- Spacer that passes a battery hull's fore-and-aft load into the deck of an underwater vehicle.
- Datum: axis of an upright M4 screw, on the hull's top face.
- Below: the hull's flat top, with an M4 thread on the datum.
- Above: a deck plate, its underside 22 mm over the hull. The M4 screw passes down through both.
- Behind: an upright cross plate, its face 12 mm aft of the datum. An M4 screw comes forward through that 3 mm plate, 14 mm above the hull.
- Load: 200 N fore and aft, in a 5 g knock on the hull.
- Fresh and brackish water. The vehicle's metal must stay one electrical conductor, for its anodes.
- 40 a year.

Clamped solid between hull and deck, a plain block carries the knock by friction. An M4 screw tightened to 2 N·m clamps with about 2,500 N. At a friction of 0.15 that holds 375 N, against 200.

The block is 20 mm square 6061-T6 bar, sawn 22 mm long to fill the gap exactly. Aluminium matches hull and deck, so it adds no new metal to the wet joint; the threads and the screw seats are left bare of anodising.

A 4.5 mm hole runs through it for the upright screw. It lies 12 mm from the rear face and 8 mm from the front, which puts the rear face flat against the cross plate.

That face has an M4 thread 8.5 mm deep. An M4 × 10 screw enters 7 mm after the plate, and stops 2.7 mm short of the upright hole.

The model, in CadQuery:

```python
"""Hull block. Clamped between a deck plate and the hull's front frame, and screwed to the cradle: the deck takes the hull's fore-and-aft load in its own plane."""

import cadquery as cq

M4_CLEAR = 4.5
T = 3  # all frame plates
DECK_Z = 210
POST = 20
SHORT_HOLE = 8
LONG_HOLE = 12
CRADLE_Y = 206
BULKHEAD_Y = 125
BULKHEAD_FACE = BULKHEAD_Y + T
HULL_H = 84
HULL_Z = 146
HULL_FRONT = -235
COVER_T = 6
HULL_REAR = 154
HULL_FOOT_AT = HULL_REAR - COVER_T - BULKHEAD_FACE - LONG_HOLE
HULL_TOP = HULL_Z + HULL_H / 2
HULL_BLOCK_Y = -HULL_FRONT - COVER_T - HULL_FOOT_AT
HULL_BLOCK_THREAD = 8.5
HULL_BLOCK_SEAT = (0, HULL_BLOCK_Y - CRADLE_Y - T, DECK_Z - SHORT_HOLE - HULL_TOP)
COARSE = {2: 0.4, 2.5: 0.45, 3: 0.5, 4: 0.7, 5: 0.8, 6: 1, 10: 1.5}


def drill_depth(size, thread):
    """How deep the hole is drilled for that length of thread."""
    return thread + 3 * COARSE[size]


def tapped(size, thread, origin):
    """The tool for a tapped hole that goes in along -Y from origin. Here the drill, though not the thread, breaks into the upright hole: clear the burr there."""
    drill = (
        cq.Workplane("ZX", origin=origin)
        .circle((size - COARSE[size]) / 2)
        .extrude(-drill_depth(size, thread))
    )
    return cq.Workplane("ZX", origin=origin).circle(size / 2).extrude(-thread).union(drill)


block = (
    cq.Workplane("XY")
    .moveTo(0, HULL_BLOCK_SEAT[1] - POST / 2)
    .rect(POST, POST)
    .moveTo(0, 0)
    .circle(M4_CLEAR / 2)
    .extrude(DECK_Z - HULL_TOP)
    .cut(tapped(4, HULL_BLOCK_THREAD, HULL_BLOCK_SEAT))
)

result = block
```
